What it does: guides an upright lifting pin through the steel deck of a transport robot.

- Datum: underside of the deck, which is 6 mm thick with a 25 mm hole.
- Pin: stainless steel, 19.92 mm across, 62 mm long, moving 40 mm at 10 mm/s. Its top goes from 3 to 43 mm above the datum; its lower end stops 19 mm below it.
- The pin floats on its actuator, so this part alone centres it.
- Side load: 200 N from a 100 kg load braked at 2 m/s², taken by one raised pin at its top, 43 mm above the datum.
- Nothing may stand above the deck's face, where loads rest.
- Dry and dusty; no regular greasing.
- Quantity: 900 a year.

A stainless pin in a bare steel hole would gall, and 6 mm of plate is too short to keep it upright. I turn a bush from phosphor bronze, with seat and bore cut in one chucking so that they share an axis.

The bore is 20 mm, which gives the pin 0.08 mm of play. The seat is 24.95 mm across and 5 mm long, so it stays 1 mm below the deck's face; it is bonded with retaining compound. A 28 mm collar stops it against the underside.

The collar reaches 16 mm down. The raised pin ends at 19 mm, so it still fills the full 21 mm of guide. With 200 N acting 43 mm up, the pin bears on about 7 mm at each end of the guide. The middles of these lengths are 14 mm apart, so the upper one carries roughly 200 × 55.5/14 = 790 N; that is about 5.7 MPa, low for bronze. The bore is chamfered 0.5 mm at its lower end, where the pin goes in, and the seat's tip too.

The part in CadQuery (millimetres):

```python
"""Lift guide. Bonded into the top plate from below with retaining compound, up to its collar."""

import cadquery as cq

LIFT_PIN_D = 20
LIFT_HOLE = 25
LIFT_GUIDE_D = 28


def turned(half):
    """Revolves an outline (radius, z) about z."""
    return cq.Workplane("XZ").polyline(half).close().revolve(360, (0, 0), (0, 1))


r, seat = LIFT_PIN_D / 2, LIFT_HOLE / 2 - 0.025
guide = turned([(r + 0.5, -16), (LIFT_GUIDE_D / 2, -16), (LIFT_GUIDE_D / 2, 0), (seat, 0), (seat, 4.5), (seat - 0.5, 5), (r, 5), (r, -15.5)])

result = guide
```
